A toy spider needs a curved feeler on its left cheek. It is there for looks only: it should rise from the face, then droop forward.

Take the axis of its seat as datum, at the height where the two body shells meet; x points outward along the feeler's root, z up. The chassis has an upright hole of 5.1 mm, from z = -4 down to z = -10.5. Above it the shells leave a round opening of 9.2 mm along x, centred on z = 0. The upper shell comes down over the feeler after it has been fitted.

The tip should end 50 to 65 mm from the seat's axis. Expect a 2 N push there from any side, with no lasting damage. The visible part gets a furry coat, and its sizes here are those over the pile. Quantity: 100,000 a year.

The feeler has to bend when pushed, so it is semi-rigid PVC, injection moulded in one piece with its peg.

The peg is 5 mm across and reaches down to z = -10. That puts 6 mm of it in the chassis hole, with 0.1 mm on the diameter for glue. A 0.4 mm chamfer starts it. With 2 N at the tip, 57 mm out, the peg sees 114 / 12.3 = 9 MPa, for a push up or down; a sideways push twists it with less. Semi-rigid PVC breaks at about 20 MPa, so the feeler bends and comes back.

The body runs outward through the opening, rises about 14 mm on its centre line and droops to the tip. Its section is oval: up to 8.6 mm high, but only 5.9 mm thick. From the side it looks full, yet it is thin enough to mould solid, without a groove to hide. It passes the 9.2 mm opening with 0.2 to 0.5 mm above and below, and about 1.5 mm at each side. That side room lets it turn some 10 degrees either way on its round peg, so it must be held in line until the glue has set. Toward the blunt tip the height falls to 6.6 mm.

CAD program (build123d, mm):

```python
"""Feeler left."""

import math
from bisect import bisect
from functools import cache
from itertools import accumulate, cycle, pairwise
from build123d import *

DRAFT = 0.6
SEAM_Z = 26.0
FEELER_AT, FEELER_FAN, FEELER_ROOT, FEELER_W = (14.5, -52.5), -52.0, 3.0, 5.9  # oval, so that it moulds solid
FEELER, FEELER_D, FEELER_BENDS = [(22, -62, 26), (15, -86, 44), (28, -108, 25)], (7.6, 8.6, 8.0, 6.6), (8.0, 12.0)
FEELER_PEG_D = 5.0
FEELER_PEG_L = 10.0


def pegs(d, spots, z0, z1, draft=DRAFT, mode=Mode.ADD, at=Plane.XY):
    """Round bosses or holes that are d across at z0 and narrow toward z1."""
    end = d / 2 - abs(z1 - z0) * math.tan(math.radians(draft))
    radii = (d / 2, end) if z1 > z0 else (end, d / 2)
    with Locations(*[at * Pos(x, y, (z0 + z1) / 2) for x, y in spots]):
        Cone(*radii, abs(z1 - z0), mode=mode) if draft else Cylinder(d / 2, abs(z1 - z0), mode=mode)


def limb_path(points, bends):
    """Straight runs joined by arcs: the centre line of a limb."""
    edges, start = [], points[0]
    for a, b, c, r in zip(points, points[1:], points[2:], bends):
        u, v = (b - a).normalized(), (c - b).normalized()
        run = r * math.tan(math.radians(u.get_angle(v)) / 2)
        edges += [Edge.make_line(start, b - u * run), Edge.make_tangent_arc(b - u * run, u, b + v * run)]
        start = b + v * run
    return Wire(edges + [Edge.make_line(start, points[-1])])


def limb_section(path, diameters, run):
    """The plane across a limb after this run, with X in its parting face, and the limb's diameter there."""
    edges = path.order_edges()
    ends = list(accumulate(e.length for e in edges))
    marks = [0, *(end - e.length / 2 for e, end in zip(edges[1::2], ends[1::2])), ends[-1]]
    i = min(bisect(marks, run), len(marks) - 1)
    d = diameters[i - 1] + (diameters[i] - diameters[i - 1]) * (run - marks[i - 1]) / (marks[i] - marks[i - 1])
    way = path.tangent_at(run / ends[-1])
    return Plane(path.position_at(run / ends[-1]), x_dir=Vector(0, 1, 0).cross(way), z_dir=way), d


def lofted(stretches):
    """One solid through rows of sections; each row begins where the one before it ends."""
    skin = [face for sections in stretches for face in Solid.make_loft([s.outer_wire() for s in sections]).faces()[:-2]]
    return Solid(Shell([stretches[0][0], *skin, stretches[-1][-1]])).fix()


def limb_stations(path, start, end):
    """Runs along a limb at which it has a section: a row of two for each straight, and of five for each bend."""
    ends = [0, *accumulate(e.length for e in path.order_edges())]
    spans = [(max(a, start), min(b, end), steps) for (a, b), steps in zip(pairwise(ends), cycle((1, 4))) if b > start]
    return [[a + (b - a) * k / steps for k in range(steps + 1)] for a, b, steps in spans]


def limb(path, diameters, profile):
    """profile(d) lofted along each run and bend of the path, and over a blunt tip."""
    blunt = 0.4 * diameters[-1]
    stretches = [[(run, 0) for run in row] for row in limb_stations(path, 0, path.length - blunt)]
    stretches.append([(path.length - blunt * (1 - math.sin(t)), 2 * blunt * (1 - math.cos(t))) for t in map(math.radians, range(0, 81, 20))])
    return lofted([[at * profile(d - less) for run, less in row for at, d in [limb_section(path, diameters, run)]] for row in stretches])


def seen_from(origin, fan, points, side):
    """Points of the left side in a limb's own frame, with X along its root; mirrored for the right side."""
    turned = [(Vector(p) - Vector(origin)).rotate(Axis.Z, -fan) for p in points]
    return [Vector(p.X, side * p.Y, p.Z) for p in turned]


def feeler_points(side):
    return [Vector(-FEELER_ROOT, 0, 0)] + seen_from((*FEELER_AT, SEAM_Z), FEELER_FAN, FEELER, side)


@cache
def make_feeler_left():
    oval = lambda d: Face(Wire([Edge.make_ellipse(d / 2, min(FEELER_W, 0.9 * d) / 2, start_angle=a, end_angle=a + 180) for a in (0, 180)]))
    with BuildPart() as part:
        add(limb(limb_path(feeler_points(1), FEELER_BENDS), FEELER_D, oval))
        pegs(FEELER_PEG_D, [(0, 0)], 0, -FEELER_PEG_L, 0)
        chamfer(part.faces().filter_by(Plane.XY).sort_by(Axis.Z)[0].edges(), 0.4)
    return part.part


result = make_feeler_left()
```
